Design the barrel of a repairable air cylinder. The piston's rubber lip seals run in a 28.575 mm bore over 50.8 mm of travel; free, they measure 29.2 mm. At each end the barrel slips over a 28.5 mm spigot, 4.3 mm long, whose O-ring stands about 29.2 mm across. The faces behind the spigots are 76.2 mm apart and clamp the barrel with 7.2 kN.

Trapped air can peak at 25 bar, and the supply may carry moisture. Four tie rods run alongside, leaving a free circle of 36.2 mm diameter. Fitters will push the piston in and out by hand when they change seals. 600 a year.

Bore and length are given, so the wall, the ends and the surface are left to settle. I use drawn 6063 tube, 34.9 mm outside, which clears the tie rods by about 0.65 mm. The 3.2 mm wall is generous for pressure: 25 bar gives 2.5 x 28.6 / 6.35 = 11 MPa. It also gives the clamp something to bear on, 271 mm² at each end, or 27 MPa.

Bare aluminium would wear under the seals, so the bore is honed, hard anodised and then polished to Ra 0.3. The oxide also resists damp air.

Both ends open to 29.6 mm through a lead-in 0.9 mm long, at about 30 degrees. That is wider than the free piston lips and the spigots' O-rings, so neither meets a sharp edge when a fitter pushes them in. The ends are alike, and the tube can go in either way round.

CAD program (CadQuery, mm):

```python
"""Tube."""

import cadquery as cq

IN = 25.4
LEAD = 0.5
SEAL_LEAD_L = 0.9  # length of a 30 degree lead-in that a seal passes
BORE = 9 / 8 * IN
TUBE_D, TUBE_L = 11 / 8 * IN, 3 * IN


def outline(*points):
    """Half the section of a round piece, from (diameter, z) points."""
    return cq.Workplane("XZ").polyline([(d / 2, z) for d, z in points]).close()


tube = outline(
    (TUBE_D, 0),
    (TUBE_D, TUBE_L),
    (BORE + 2 * LEAD, TUBE_L),
    (BORE, TUBE_L - SEAL_LEAD_L),
    (BORE, SEAL_LEAD_L),
    (BORE + 2 * LEAD, 0),
).revolve(360, (0, 0, 0), (0, 1, 0))

result = tube
```
